Design the cover for a 32 mm access hole in the side of a welding robot's turning head, behind which motor leads are tied. The hole is centred on a milled pad of about 54 by 50 mm, with four M4 threads on a 38 by 34 mm rectangle round the same centre. The cover must keep out spatter and stray hands, carries no load beyond knocks, and is removed now and then for service; the yearly need is 1,500.

Nothing here calls for more than a flat plate. It is laser cut from 1.52 mm DC01 steel, which stands up to spatter, and then deburred and powder coated.

At 52 by 48 mm with 5 mm corners, the plate stays 1 mm inside the pad all round, so a slightly misplaced casting doesn't leave it overhanging. It overlaps the 32 mm hole by at least 8 mm. The four 4.5 mm holes give the M4 screws 0.5 mm of play, and each sits 7 mm from the edges.

There is no gasket: metal on a milled face stops spatter and fingers, but it isn't a seal against fine dust.

The model, in CadQuery:

```python
"""Hatch cover. The access hole's centre is at X 132, Y 222, its X and its height on the robot, not at the origin; the face at Z 0 lies on the pad."""

import cadquery as cq

THIN = 1.52
CLEAR = {3: 3.4, 4: 4.5, 5: 5.5, 6: 6.6, 8: 9, 10: 11, 12: 13.5, 16: 16.5}
HATCH = (132, 222)

result = (
    cq.Workplane("XY", origin=(*HATCH, 0))
    .rect(52, 48)
    .extrude(THIN)
    .edges("|Z")
    .fillet(5)
    .pushPoints([(-19, -17), (19, -17), (19, 17), (-19, 17)])
    .circle(CLEAR[4] / 2)
    .cutThruAll()
)
```
